A round cable chamber on a welding robot is closed by a screwed lid, and the joint has to keep out dust and splashing water (IP54). Please design the seal between them.

The chamber's rim is flat and machined, 94 mm inside and 124 outside. The lid is a flat disc, 132 across. Four M5 screws pass through on a 109 mm circle, at 45° to the main axes. The lid is designed to sit 0.8 mm above the rim when tight. There is no pressure inside, but there may be traces of grease. The lid is opened now and then for cable work. Quantity: 300 a year.

With no pressure to hold, a flat ring does the job and spares an O-ring groove in the casting. I take cork bonded with nitrile rubber. It gives way under small M5 screws without spreading sideways as plain rubber does, and it stands grease.

The sheet is 1 mm thick and closes to the 0.8 mm gap, a squeeze of a fifth. The bore is 94, flush with the chamber, so nothing hangs in the cables' way. The outside is 126, which covers the rim with 1 mm to spare and stays hidden under the lid. The four holes are 5.5 mm and leave 4.7 mm of gasket on their inner side. It is laser-cut from sheet, so it needs no tool.

CAD program (build123d, mm):

```python
"""Gasket for the rim of the cable chamber, which is called the pot here. Its underside lies on z = 0, and z is its axis."""

import math
from collections import namedtuple
from build123d import *

ORIGIN = Vector(0, 0, 0)
X, Y, Z = Vector(1, 0, 0), Vector(0, 1, 0), Vector(0, 0, 1)
CUT = Mode.SUBTRACT
PITCH = {3: 0.5, 4: 0.7, 5: 0.8, 6: 1, 8: 1.25, 10: 1.5, 12: 1.75, 20: 2.5, 36: 1.5}
CLEAR = {3: 3.4, 4: 4.5, 5: 5.5, 6: 6.6, 8: 9, 10: 11, 12: 13.5, 20: 22}
STOCK = 3  # machining stock on the castings
LEAD = 0.5  # lead-in chamfer of seats, spigots and shafts
GLAND_WIDE = 2.6
GLAND_DEEP = 1.6
GASKET = 1
Holes = namedtuple("Holes", "kind at up d depth lead", defaults=[0])


def polar(radius, degrees):
    return radius * math.cos(math.radians(degrees)), radius * math.sin(math.radians(degrees))


def circle_of(count, pcd, centre, axis, start=0):
    """Evenly spaced points round an axis; angles count from x (from y round the x axis)."""
    u, v = (Y, Z) if axis.X else (X, Z) if axis.Y else (X, Y)
    return [Vector(centre) + u * a + v * b for a, b in (polar(pcd / 2, start + 360 * k / count) for k in range(count))]


def o_ring_step(at, up, d):
    return Holes("sunk", [at], up, d + 2 * GLAND_WIDE, GLAND_DEEP)


def sealed_pilot(at, up, d, depth):
    """The pilot bore under an O-ring's step."""
    return Holes("bored", [Vector(at) - up * GLAND_DEEP], up, d, depth - GLAND_DEEP, LEAD)


SHOULDER_OUT, SHOULDER_UP = 265, 645
Motor = namedtuple("Motor", "square long pilot pilot_high pcd screw flange shaft shaft_long key cap seal", defaults=[(), ()])  # cap: the raised cover over the encoder, across and high
J1_MOTOR = Motor(130, 200, 110, 5, 145, 8, 14, 22, 55, 8, (76, 18), (22, 35, 7))
J2_MOTOR = J1_MOTOR._replace(long=240)
Cyclo = namedtuple("Cyclo", "pilot flange pcd count screw rear thick front out out_high out_pcd out_count out_screw ratio")
J1_GEAR = Cyclo(199, 250, 226, 8, 12, 15, 22, 42, 176, 50, 130, 9, 12, 36.75)
J2_GEAR = Cyclo(180, 223, 202, 12, 10, 43, 20, 30, 156, 40, 112, 12, 12, 121)
B6814 = (70, 90, 10)
TUBE_SEAL = (60, 75, 8)
RING_PLAY = 0.02  # of a ring that slides
BASE_SEAT = 280
RIB_TOP = 340
GUIDE_D = TUBE_SEAL[0]
ZERO_HOLE_AT = Vector(-178, -66, RIB_TOP)
HUB_R, HUB_Z, GEAR_ROOM, GEAR_ROOM_TOP = 128, BASE_SEAT + J1_GEAR.out_high, 180, 372
MODULE = 2
CENTRE_TEETH = 82
PINION_TEETH = 25
PINION_ROOM, PINION_POD = 60, 42
J1_MOTOR_AT = Vector(0, MODULE * (CENTRE_TEETH + PINION_TEETH) / 2, 410)
POT_X, POT_R, POT_BORE, POT_TOP, POT_GLAND_Z, POT_GLAND_Y = -212, 62, 47, 490, 442, 66
SHOULDER = Vector(SHOULDER_OUT, 0, SHOULDER_UP)
LIP_Y = -92
J2_SEAT_Y = -78
J2_ROOM_Y = -18
J2_MOTOR_Y = 4
ZERO_BOLT_AT = Vector(-ZERO_HOLE_AT.Y, ZERO_HOLE_AT.X, 397)
LIFTING = [Vector(sx * 165, sy * 165, 397) for sx in (-1, 1) for sy in (-1, 1)]
TURRET_HOLES = {
    "J1 pilot": sealed_pilot((0, 0, HUB_Z), -Z, J1_GEAR.pilot, J1_GEAR.rear + 1),
    "J1 O-ring": o_ring_step((0, 0, HUB_Z), -Z, J1_GEAR.pilot),
    "gear room": Holes("sunk", [(0, 0, HUB_Z + J1_GEAR.rear + 1)], -Z, GEAR_ROOM, GEAR_ROOM_TOP - HUB_Z - J1_GEAR.rear - 1),
    "centre bearing": Holes("bored", [(0, 0, GEAR_ROOM_TOP)], -Z, B6814[1] + RING_PLAY, B6814[2], LEAD),
    "tube seal": Holes("bored", [(0, 0, GEAR_ROOM_TOP + B6814[2])], -Z, TUBE_SEAL[1], TUBE_SEAL[2] + 2, LEAD),
    "tube way": Holes("sunk", [(0, 0, GEAR_ROOM_TOP + B6814[2] + TUBE_SEAL[2] + 2)], -Z, GUIDE_D + 4, 12),
    "J1 case screws": Holes("tapped", circle_of(J1_GEAR.count, J1_GEAR.pcd, (0, 0, HUB_Z), Z, 22.5), -Z, J1_GEAR.screw, 22),
    "J1 motor pilot": sealed_pilot(J1_MOTOR_AT, Z, J1_MOTOR.pilot, J1_MOTOR.pilot_high + 1),
    "J1 motor O-ring": o_ring_step(J1_MOTOR_AT, Z, J1_MOTOR.pilot),
    "pinion room": Holes("sunk", [J1_MOTOR_AT - Z * (J1_MOTOR.pilot_high + 1)], Z, PINION_ROOM, 59),
    "J1 motor screws": Holes("tapped", circle_of(4, J1_MOTOR.pcd, J1_MOTOR_AT, Z, 45), Z, J1_MOTOR.screw, 14),
    "cap screws": Holes("tapped", circle_of(4, POT_R + POT_BORE, (POT_X, 0, POT_TOP), Z, 45), Z, 5, 10),
    "zero bolt seat": Holes("bored", [ZERO_BOLT_AT + Z * 3], Z, 22, 3),
    "zero bolt": Holes("tapped through", [ZERO_BOLT_AT], Z, 12, 16),
    "J2 recess": Holes("sunk", [SHOULDER + Y * LIP_Y], -Y, J2_GEAR.flange + 3, J2_SEAT_Y - LIP_Y),
    "J2 pilot": sealed_pilot(SHOULDER + Y * J2_SEAT_Y, -Y, J2_GEAR.pilot, J2_GEAR.rear + 2),
    "J2 O-ring": o_ring_step(SHOULDER + Y * J2_SEAT_Y, -Y, J2_GEAR.pilot),
    "J2 case screws": Holes("tapped", circle_of(J2_GEAR.count, J2_GEAR.pcd, SHOULDER + Y * J2_SEAT_Y, Y, 15), -Y, J2_GEAR.screw, 22),
    "near gland": Holes("tapped through", [(POT_X, -POT_GLAND_Y, POT_GLAND_Z)], -Y, 36, 24),
    "J1 grease inlet": Holes("tapped through", [(HUB_R, 0, 360)], X, 8, HUB_R - GEAR_ROOM / 2 + 1),
    "J1 grease vent": Holes("tapped through", [(0, J1_MOTOR_AT.Y + PINION_POD, 360)], Y, 8, PINION_POD - PINION_ROOM / 2 + 1),
    "lifting seats": Holes("sunk", [p + Z * 3 for p in LIFTING], Z, 32, 3),
    "lifting threads": Holes("tapped through", LIFTING, Z, 12, 16),
    "J2 motor face": Holes("sunk", [SHOULDER + Y * (J2_MOTOR_Y + STOCK + 1)], Y, 190, STOCK + 1),
    "J2 motor pilot": sealed_pilot(SHOULDER + Y * J2_MOTOR_Y, Y, J2_MOTOR.pilot, J2_MOTOR_Y - J2_ROOM_Y),
    "J2 motor O-ring": o_ring_step(SHOULDER + Y * J2_MOTOR_Y, Y, J2_MOTOR.pilot),
    "J2 motor screws": Holes("tapped", circle_of(4, J2_MOTOR.pcd, SHOULDER + Y * J2_MOTOR_Y, Y, 45), Y, J2_MOTOR.screw, 14),
    "J2 grease inlet": Holes("tapped through", [SHOULDER + Vector(0, J2_MOTOR_Y, 74)], Y, 8, J2_MOTOR_Y - J2_ROOM_Y),
    "earth": Holes("tapped", [SHOULDER + Vector(-80, J2_MOTOR_Y, 0)], Y, 6, 11),
    "far gland": Holes("tapped through", [(POT_X, POT_GLAND_Y, POT_GLAND_Z)], Y, 36, 24),
}


def outline(points, plane=Plane.XY):
    """A polygon; a third number rounds that corner."""
    with BuildSketch(plane) as sketch:
        Polygon(*[p[:2] for p in points], align=None)
        for x, y, radius in (p for p in points if len(p) > 2):
            fillet(sketch.vertices().sort_by_distance((x, y, 0))[0], radius)
    return sketch.sketch


def spin(points, at=ORIGIN, up=Z, mode=Mode.ADD):
    """Revolves an outline of (radius, height along up) about the axis through at."""
    plane = Plane(Vector(at), z_dir=up)
    revolve(outline(points, Plane(plane.origin, plane.x_dir, -plane.y_dir)), Axis(plane.origin, up), mode=mode)


def sleeve(bore, d, start, end, up=Z, lead=0):
    inner, outer = bore / 2, d / 2
    spin([(inner, start), *([(outer - lead, start), (outer, start + lead), (outer, end - lead), (outer - lead, end)] if lead else [(outer, start), (outer, end)]), (inner, end)], up=up)


def drill_depth(holes):
    """How deep the drill's full diameter goes under a blind thread or reamed hole."""
    return holes.depth + (3 * PITCH[holes.d] if holes.kind == "tapped" else 2)


def core_size(holes):
    return round(holes.d - PITCH[holes.d] + 0.01, 1) if holes.kind.startswith("tapped") else holes.d - 0.2


def drill(*patterns):
    tools = []
    for holes in patterns:
        r = holes.d / 2
        profile = [(0, 0), *([(r + holes.lead, 0), (r, -holes.lead)] if holes.lead else [(r, 0)]), (r, -holes.depth)]
        if holes.kind in ("tapped", "reamed blind"):
            core, deep = core_size(holes) / 2, drill_depth(holes)
            profile += [(core, -holes.depth), (core, -deep), (0, -deep - core * math.tan(math.radians(20)))]
        else:
            profile += [(0, -holes.depth)]
        with BuildPart(mode=Mode.PRIVATE) as tool:
            spin(profile)
        tools += [Plane(Vector(p), z_dir=holes.up) * tool.part.solid() for p in holes.at]
    if tools:
        add(tools, mode=CUT)


with BuildPart() as gasket:
    sleeve(2 * POT_BORE, 2 * POT_R + 2, 0, GASKET)
    drill(Holes("drilled", [(p.X - POT_X, p.Y, GASKET) for p in TURRET_HOLES["cap screws"].at], Z, CLEAR[5], GASKET))

result = gasket.part
```
